Design the housing that carries every other part of a 3.5-inch disk drive; 2,000,000 a year. Datum (x,y,z): centre line, front end, underside; mm.

Bay: 6-32 holes in both sides at z6.35, y16.9/76.9/118.5, and below at (±47.625,61.27/105.72); outside 101.6x147.
Cover: M2.5 at (-40,11.1) (45.6,5.2) (±45.3,141.2), z14.5; (±47,78.5), z15.5; sealed rim z14.5.
Motor: axis (0,50.8), body 32, flange 46 at z7, three M2 on 39 at 30/150/270°. Its 95 disk turns at z10.3–11.6.
Pivot: (12,106), z8.7, 4 pilot, M3.
Magnet plate: x5–41, y93–138, z8.2; M2 at (32.2,101.8) (9.3,126.5) (35.8,128.2); 2.5 pin at (25,96.8).
Connector: (-20,131), window 17x5, M2 at ±15, z9.6.
Filters: pad 12x5.5x2.5 at (36.5,11.4), 71°; breather 10 at (-36,106).
Board: M2 at (-4,123) (-37,122) (±33,76), z2.5, with an 8 hole round the pivot's boss; plug M2 at (1.68,136.5) (39.68,136.5), z6.
Loads: disk 80 N in a shock; plug 45 N in, 40 N down. Dust-tight, 5–55 °C.

The seats lie at many heights and the bay threads need solid metal, so at this volume the base is die-cast in A380 aluminium and coated. Only seats and holes are machined.

The die parts at z 10, except at the front panel, where it parts at z 6.3. Outer walls mostly have 2 degrees of draft above the parting and 3 below, and pockets have 3. Most of the floor is 2 mm thick, from z 6.3 to 8.3. Beside the disk the 101.6 mm width leaves 3.3 mm: 0.7 mm of air and about 2.6 mm of wall.

Bosses above and below the floor give the screws their depth without a thick floor. Pivot, posts, connector pads and cover pads stand proud, so a cutter reaches them from above. The motor sits in a sunk well.

Bay holes are drilled 6 mm deep and threaded for 4.5 mm, with a countersink at the sides. Two slotted posts squeeze the 2.5 mm filter pad into 1.6 to 1.8 mm. A 1 mm vent opens under the breather.

The part in FreeCAD (millimetres):

```python
"""Base."""

import FreeCAD as App
import Part
from FreeCAD import Vector
from math import acos, atan2, copysign, cos, degrees, dist, hypot, radians, sin, tan

WIDTH, LENGTH = 101.6, 147
BAY_D = 3.5
BAY_THREAD = 4.5
BAY_DRILL = 2.7
BAY_DEPTH = 6
BAY_SINK = 4.4
SIDE_Y, SIDE_Z = [LENGTH - v for v in (28.5, 70.1, 130.1)], 6.35
BOTTOM_HOLES = [(s * 47.625, LENGTH - v) for s in (1, -1) for v in (41.28, 85.73)]
PLUG_X = 20.68
PLUG_Z = 3.5
PLUG_H = 5
PLUG_EAR_X = 19
PLUG_EAR_Y = 136.5
PLUG_THREAD = 4.1
PLUG_BOSS_Z = 12
HALF, FRONT, CORNER_R, EAR_R = WIDTH / 2, 0.25, 2.1, (2, 2.9)
STEP, UNDER, PARTING, LEDGE, LIP, RIM = 4.7, 6.3, 10, 11.5, 13.8, 14.5
DRAFT, DEEP_DRAFT, PAD_DRAFT, ROOT_R = 2, 3, 0.7, 0.8
RAIL_X, RAIL_FROM, RAIL_TO, STEP_TO, PANEL_X = 47.8, 9, 126.4, 138, (-48, 41)
PAD_R, TRIM_PAD_W, TRIM_PADS = 3.1, 8.5, {1: (24, 123.5), -1: (123.5,)}
DATUM, DATUM_D, DIMPLE, DIMPLE_SIZE = (48.4, 130.8), 3.4, (135.7, 8.5), (1.2, 1.3)
FRONT_LEFT = [(-32.7, -3, 0), (-32.7, 2.5, 1), (-19.5, 2.5, 1), (-37.5, 13, 20), (-54, 38, 0), (-54, -3, 0)]
FRONT_RIGHT = [(39.7, -3, 0), (54, -3, 0), (54, 26.5, 0), (48.5, 14, 5), (39.7, 5, 1)]
REAR_RIGHT = [(54, 121.5, 0), (54, 150, 0), (31, 150, 0), (48.5, 132.5, 5)]
LIPS = [[(-35, -3, 0), (-19.5, -3, 0), (-19.5, 3.5, 1), (-35, 3.5, 0)], [(33.5, -3, 0), (42, -3, 0), (42, 6.5, 0), (33.5, 1, 1)]]
REAR_NOTCH = [(55, 132.8, 0), (55, 151, 0), (30, 151, 0), (43.3, 137.7, 2), (50.2, 137.7, 0.58), (50.2, 132.8, 0.5)]
FRONT_NOTCH, FRONT_NOTCH_Z = [(41.4, -3, 0), (47.4, -3, 0), (47.4, 0.7, 0.5), (41.4, 0.7, 0.5)], 9
FLOOR, WALL_GAP, CORING_Z, BOSS_D, BOSS_Z, LOW_BOSS_Z = 8.3, 2.1, 9.5, 5.6, 3, 1.2
BAY_BOSS_D, SIDE_BOSS_X, BOTTOM_BOSS_X = 6.4, 46.2, 46.9
CORING = [(-46.7, 3, 1.5), (-23, 3, 1.2), (-38, 12.5, 15), (-46.7, 26.5, 1.2)]  # under the wide corner
COVER_T = 0.6
FLANGE = 16.1
FIELD = [(-46, 4.8, 45), (31.8, 4.8, 10), (46, 19, 10), (46, 64.2, 40), (36.1, 80, 7), (46, 87.5, 6), (46, 127.3, 10), (32, 141.3, 10),
         (-32, 141.3, 10), (-46, 127.3, 10), (-46, 87.5, 6), (-36.1, 80, 7), (-46, 64.2, 40)]
CORNER_SCREWS = [(-40, 11.1), (45.6, 5.2), (45.3, 141.2), (-45.3, 141.2)]
WAIST_SCREWS = [(47, 78.5), (-47, 78.5)]
COVER_SCREW = 2.5
SCREW = 2
PITCH = {2: 0.4, 2.5: 0.45, 3: 0.5}
SPINDLE = (0, 50.8)
MOTOR_D = 32
MOTOR_FLANGE = 46
MOTOR_PCD = 39
MOTOR_SEAT = 7
PIVOT, BOSS_TOP, PIVOT_BOSS = (12, 106), 8.7, (9, 6.4, 0.5)  # the boss: across above the floor, across below it, its lower end
PILOT_D = 4
PILOT_BORE = 2
STUD_D = 3
REACH = 52
TRACK_IN = 20
TRACK_OUT = 45
YOKE_WELL = 7.8
YOKE_SEAT = 8.2
YOKE = [(9.1, -15, 3.9), (28.5, -7.4, 5), (28.5, 27, 6), (14, 32, 15), (-7, 32, 5), (-7, 14, 3), (9.1, 6, 9)]
COIL_ANGLE = 26
FORK_W = 2.2
STOP_D = 6
STOP_ALONG = 20
REAR_POST = 32.5
LATCH_AT = (13, -9.2)
PIN_HOLE = 2.48
PIN_DEPTH = 3.3
FEED = (-20, 131)
FEED_WINDOW = (17, 5, 1)
FEED_SPAN = 30
BRACKET_Z = 9.6
FILTER_AT, FILTER_ANGLE, FILTER_SIZE, FILTER_SLOT, FILTER_POST = (36.5, 11.4), 71, (12, 5.5, 2.5), 1.6, 4.8
VENT = (-36, 106)
VENT_D = 1
BOARD_TOP = 2.5
BOARD_THREAD = 3.5
BOARD_SCREWS = [(-4, 123), (-37, 122), (-33, 76), (33, 76)]


def polar(r, angle, about=(0, 0)):
    return about[0] + r * cos(radians(angle)), about[1] + r * sin(radians(angle))


def bearing_of(a, b):
    return degrees(atan2(b[1] - a[1], b[0] - a[0]))


def angle_between(a, b, across):
    """The angle between the sides a and b of a triangle."""
    return degrees(acos((a * a + b * b - across * across) / (2 * a * b)))


SPAN = dist(PIVOT, SPINDLE)
PARK = bearing_of(SPINDLE, PIVOT) - angle_between(SPAN, REACH, TRACK_IN)  # the way that the coil points
SWING = angle_between(SPAN, REACH, TRACK_OUT) - angle_between(SPAN, REACH, TRACK_IN)
MIDDLE = PARK - SWING / 2
STOP_OFF = FORK_W + STOP_D / 2
STOPS_AT = [polar(hypot(STOP_ALONG, STOP_OFF), MIDDLE + s * (SWING / 2 + COIL_ANGLE + degrees(atan2(STOP_OFF, STOP_ALONG)))) for s in (-1, 1)]
POSTS_AT = [*STOPS_AT, polar(REAR_POST, MIDDLE)]  # the magnets' pull falls between the three
POSTS = [(PIVOT[0] + x, PIVOT[1] + y) for x, y in POSTS_AT]
LATCH = (PIVOT[0] + LATCH_AT[0], PIVOT[1] + LATCH_AT[1])
MOTOR_SCREWS = [polar(MOTOR_PCD / 2, a, SPINDLE) for a in (30, 150, 270)]
FEED_SCREWS = [(FEED[0] + s * FEED_SPAN / 2, FEED[1]) for s in (-1, 1)]
PLUG_SCREWS, PLUG_TOP = [(PLUG_X + s * PLUG_EAR_X, PLUG_EAR_Y) for s in (-1, 1)], PLUG_Z + PLUG_H / 2
WELL_Z = MOTOR_SEAT - 2
TAPPED = [(CORNER_SCREWS, RIM, COVER_SCREW, 5.5), (WAIST_SCREWS, FLANGE - COVER_T, COVER_SCREW, 4.7), ([PIVOT], BOSS_TOP - PILOT_BORE, STUD_D, 4.3),
          (MOTOR_SCREWS, MOTOR_SEAT, SCREW, 4.1), (POSTS, YOKE_SEAT, SCREW, 3.7), (FEED_SCREWS, BRACKET_Z, SCREW, 3.7)]
TAPPED_BELOW = [(BOARD_SCREWS, BOARD_TOP, BOARD_THREAD), (PLUG_SCREWS, PLUG_TOP, PLUG_THREAD)]


def bends(corners):
    """Each corner with the bearing toward it and the turn there, positive to the left."""
    found = []
    for i, corner in enumerate(corners):
        before = bearing_of(corners[i - 1], corner)
        after = bearing_of(corner, corners[(i + 1) % len(corners)])
        found.append((corner, before, (after - before + 180) % 360 - 180))
    return found


def grown(corners, by):
    """The corners of a counterclockwise outline, grown all round."""
    moved = []
    for (x, y, r), before, turn in bends(corners):
        x, y = polar(by / cos(radians(turn / 2)), before + turn / 2 - 90, (x, y))
        if r:
            r += by if turn > 0 else -by
        moved.append((x, y, r))
    return moved


def outline(corners, z):
    """A wire at height z through corners (x, y, radius)."""
    rounds = []
    for (x, y, r), before, turn in bends(corners):
        if r:
            back = r * tan(radians(abs(turn) / 2))
            inward = before + turn / 2 + copysign(90, turn)
            points = [polar(-back, before, (x, y)), polar(r / cos(radians(turn / 2)) - r, inward, (x, y)), polar(back, before + turn, (x, y))]
        else:
            points = [(x, y)]
        rounds.append([Vector(*p, z) for p in points])
    edges = []
    for i, points in enumerate(rounds):
        if len(points) == 3:
            edges.append(Part.Arc(*points).toShape())
        edges.append(Part.LineSegment(points[-1], rounds[(i + 1) % len(rounds)][0]).toShape())
    return Part.Wire(edges)


def mirrored(corners):
    return [(-x, y, r) for x, y, r in corners[::-1]]


def drafted(corners, start, end, draft):
    """An outline at height start, drawn to height end; it narrows by the draft, or widens if that is negative."""
    far = grown(corners, -abs(end - start) * tan(radians(draft)))
    return Part.makeLoft([outline(corners, start), outline(far, end)], True, True)


def pocket(corners, floor, mouth):
    """The room of a cast pocket, with draft and a rounded floor."""
    room = drafted(corners, floor, mouth, -DEEP_DRAFT)
    return room.makeFillet(ROOT_R, [e for e in room.Edges if all(abs(v.Z - floor) < 1e-5 for v in e.Vertexes)])


def boss(at, d, start, end):
    """A round boss, d across at its end, with draft."""
    high = abs(end - start)
    return Part.makeCone(d / 2 + high * tan(radians(DEEP_DRAFT)), d / 2, high, Vector(*at, start), Vector(0, 0, end - start))


def ear_tip(screw):
    return copysign(HALF - CORNER_R, screw[0]), FRONT + CORNER_R if screw[1] < LENGTH / 2 else LENGTH - CORNER_R


def ear(screw, start, end):
    """The rib that runs from a corner to its cover screw, with draft."""
    tip = ear_tip(screw)
    way = bearing_of(tip, screw)
    lean = degrees(atan2(EAR_R[1] - EAR_R[0], dist(tip, screw)))
    sections = []
    for z, inset in ((start, 0), (end, (end - start) * tan(radians(DRAFT)))):
        ends = []
        for at, r, outward in ((tip, EAR_R[0], way + 180), (screw, EAR_R[1], way)):
            centre = polar(r * tan(radians(lean)), way, at)
            ends.append([Vector(*polar(r / cos(radians(lean)) - inset, a, centre), z) for a in (way - 90 - lean, outward, way + 90 + lean)])
        (a, a_b, b), (c, c_d, d) = ends
        sections.append(Part.Wire([Part.LineSegment(a, c).toShape(), Part.Arc(c, c_d, d).toShape(),
                                   Part.LineSegment(d, b).toShape(), Part.Arc(b, a_b, a).toShape()]))
    return Part.makeLoft(sections, True, True)


def base_casting(stock=0):
    """The base without its drilled holes; stock lies on the faces that are milled."""
    plan = [(-HALF, FRONT, CORNER_R), (HALF, FRONT, CORNER_R), (HALF, LENGTH, CORNER_R), (-HALF, LENGTH, CORNER_R)]
    bay = [(60, -5, 0), (60, RAIL_FROM, 0), (RAIL_X, RAIL_FROM, 1), (RAIL_X, STEP_TO, 1), (60, STEP_TO, 0), (60, 155, 0)]
    step = [(60, RAIL_TO, 0), (60, 155, 0)]
    base = drafted(plan, PARTING, RIM, DRAFT).fuse(drafted(plan, PARTING, 0, DEEP_DRAFT))
    # Underside: two rails that step up toward the rear corners
    base = base.cut(pocket(bay + mirrored(bay), UNDER, -1))
    for corners, z in ((step + mirrored(step), STEP), (REAR_NOTCH, PARTING), (mirrored(REAR_NOTCH), PARTING), (FRONT_NOTCH, FRONT_NOTCH_Z)):
        base = base.cut(drafted(corners, z, -1, -DEEP_DRAFT))
    # The front panel keeps the upper draft down to its lower edge, for the end label
    side_view = [(FRONT - (PARTING - UNDER) * tan(radians(DRAFT)), UNDER), (2, UNDER), (2, PARTING), (FRONT, PARTING)]
    panel = Part.Face(Part.makePolygon([Vector(PANEL_X[0], y, z) for y, z in side_view + side_view[:1]]))
    base = base.fuse(panel.extrude(Vector(PANEL_X[1] - PANEL_X[0], 0, 0)))
    # Corner reliefs, and the ears and pads that carry the cover
    for corners in (FRONT_LEFT, FRONT_RIGHT, REAR_RIGHT, mirrored(REAR_RIGHT)):
        base = base.cut(pocket(corners, LEDGE, RIM + 1))
    for corners in LIPS:
        base = base.cut(drafted(corners, LIP, RIM + 1, -DEEP_DRAFT))
    for at in CORNER_SCREWS:
        base = base.fuse(ear(at, LEDGE, RIM + stock))
    for at in WAIST_SCREWS:
        base = base.fuse(boss(at, 6, RIM, FLANGE - COVER_T + stock))
    # The room for disk and arm, and the coring
    base = base.cut(pocket(grown(FIELD, WALL_GAP), FLOOR, RIM + 2))
    base = base.cut(drafted(grown(YOKE, 1.2), YOKE_WELL, FLOOR, -30).translated(Vector(*PIVOT, 0)))
    base = base.cut(pocket(CORING, CORING_Z, UNDER))
    base = base.fuse(boss(CORNER_SCREWS[0], BOSS_D, CORING_Z, UNDER + 0.5))
    # Pads round the side holes, trimming pads and datum feet
    for side in (1, -1):
        below, above = (App.Rotation(Vector(0, side, 0), Vector(0, 0, 1), Vector(side, 0, s * tan(radians(PAD_DRAFT))), "ZXY") for s in (-1, 1))
        low = SIDE_Z - PARTING
        for y in SIDE_Y:
            a, b = Vector(-PAD_R, low, 0), Vector(PAD_R, low, 0)
            arc = Part.Arc(a, Vector(0, low - PAD_R, 0), b).toShape()
            sides = Part.makePolygon([b, Vector(PAD_R + 0.2, 0, 0), Vector(-PAD_R - 0.2, 0, 0), a])
            pad = Part.Face(Part.Wire([arc, *sides.Edges])).extrude(Vector(0, 0, -1.5))
            pad.Placement = App.Placement(Vector(side * HALF, y, PARTING), below)
            base = base.fuse(pad)
        high = RIM - PARTING - 0.3
        top_w = TRIM_PAD_W - 2 * high * tan(radians(DEEP_DRAFT))
        for y in TRIM_PADS[side]:
            points = [(-TRIM_PAD_W / 2, 0), (TRIM_PAD_W / 2, 0), (top_w / 2, high), (-top_w / 2, high)]
            pad = Part.Face(Part.makePolygon([Vector(*p, 0) for p in points + points[:1]])).extrude(Vector(0, 0, -0.5))
            pad.Placement = App.Placement(Vector(side * HALF, y, PARTING), above)
            base = base.fuse(pad)
        base = base.fuse(boss((side * DATUM[0], DATUM[1]), DATUM_D, UNDER, STEP - 0.8))
    # Motor well, bosses, filter posts and openings
    base = base.fuse(boss(SPINDLE, MOTOR_FLANGE + 5, UNDER, WELL_Z))
    base = base.cut(boss(SPINDLE, MOTOR_FLANGE + 1, FLOOR, MOTOR_SEAT + stock))
    *sides, cored = [(s * SIDE_BOSS_X, y) for y in SIDE_Y for s in (1, -1)]
    feet = [(copysign(BOTTOM_BOSS_X, x), y) for x, y in BOTTOM_HOLES]
    posts = [polar(s * FILTER_SIZE[0] / 2, FILTER_ANGLE, FILTER_AT) for s in (1, -1)]
    for places, d, start, end in (
            (sides, BAY_BOSS_D, UNDER, BOSS_Z), ([cored], BAY_BOSS_D, CORING_Z, BOSS_Z), (feet, BAY_BOSS_D, UNDER, 0),
            (MOTOR_SCREWS, BOSS_D, UNDER, LOW_BOSS_Z), ([PIVOT], PIVOT_BOSS[1], UNDER, PIVOT_BOSS[2]), (BOARD_SCREWS, BOSS_D, UNDER, BOARD_TOP),
            (PLUG_SCREWS, BOSS_D, UNDER, PLUG_TOP), (PLUG_SCREWS, BOSS_D, YOKE_WELL, PLUG_BOSS_Z),
            ([*POSTS, LATCH, *FEED_SCREWS], BOSS_D, UNDER, BOSS_Z), ([*sides[:2], sides[-1]], BAY_BOSS_D, FLOOR, CORING_Z),
            ([*POSTS, LATCH], 6, YOKE_WELL, YOKE_SEAT + stock), ([PIVOT], PIVOT_BOSS[0], FLOOR, BOSS_TOP + stock), (FEED_SCREWS, 5, FLOOR, BRACKET_Z + stock),
            (posts, FILTER_POST, FLOOR, RIM - 0.5)):
        for at in places:
            base = base.fuse(boss(at, d, start, end))
    x, y = (FILTER_SIZE[0] + 0.2) / 2, FILTER_SLOT / 2
    slot = drafted([(-x, -y, 0), (x, -y, 0), (x, y, 0), (-x, y, 0)], FLOOR, RIM, -1)
    base = base.cut(slot.rotated(Vector(0, 0, 0), Vector(0, 0, 1), FILTER_ANGLE).translated(Vector(*FILTER_AT, 0)))
    base = base.cut(Part.makeCylinder(MOTOR_D / 2 - stock, 4, Vector(*SPINDLE, WELL_Z)))
    long, wide, r = FEED_WINDOW
    window = Part.makeBox(long, wide, 4, Vector(FEED[0] - long / 2, FEED[1] - wide / 2, WELL_Z))
    window = window.makeFillet(r, [e for e in window.Edges if abs(e.Vertexes[0].Z - e.Vertexes[1].Z) > 1])
    return base.cut(window)


def drilled(places, z, d, depth):
    """Round holes from height z, upward or, if depth is negative, downward."""
    return [Part.makeCylinder(d / 2, abs(depth), Vector(*at, z), Vector(0, 0, depth)) for at in places]


base = base_casting()
for places, top, d, depth in TAPPED:
    base = base.cut(drilled(places, top, d, -depth))
    base = base.cut(drilled(places, top, d - PITCH[d], -depth - 1.5 * PITCH[d]))
base = base.cut(drilled([PIVOT], BOSS_TOP, PILOT_D, -PILOT_BORE))
base = base.cut(drilled([LATCH], YOKE_SEAT, PIN_HOLE, -PIN_DEPTH - 0.5))
base = base.cut(drilled([VENT], FLOOR, VENT_D, UNDER - FLOOR))
for places, z, depth in TAPPED_BELOW:
    base = base.cut(drilled(places, z, SCREW, depth))
    base = base.cut(drilled(places, z, 1.6, depth + 0.6))
for d, depth in ((BAY_D, BAY_THREAD), (BAY_DRILL, BAY_DEPTH)):
    base = base.cut(drilled(BOTTOM_HOLES, 0, d, depth))
    for s in (1, -1):
        holes = [Part.makeCylinder(d / 2, depth, Vector(s * HALF, y, SIDE_Z), Vector(-s, 0, 0)) for y in SIDE_Y]
        base = base.cut(holes)
for s in (1, -1):
    for y in SIDE_Y:
        base = base.cut(Part.makeCone(BAY_SINK / 2, 0, BAY_SINK / 2, Vector(s * HALF, y, SIDE_Z), Vector(-s, 0, 0)))
base = base.cut(Part.makeCylinder(DIMPLE_SIZE[0] / 2, DIMPLE_SIZE[1], Vector(HALF, *DIMPLE), Vector(-1, 0, 0)))

result = base.removeSplitter()
Part.show(result)
```
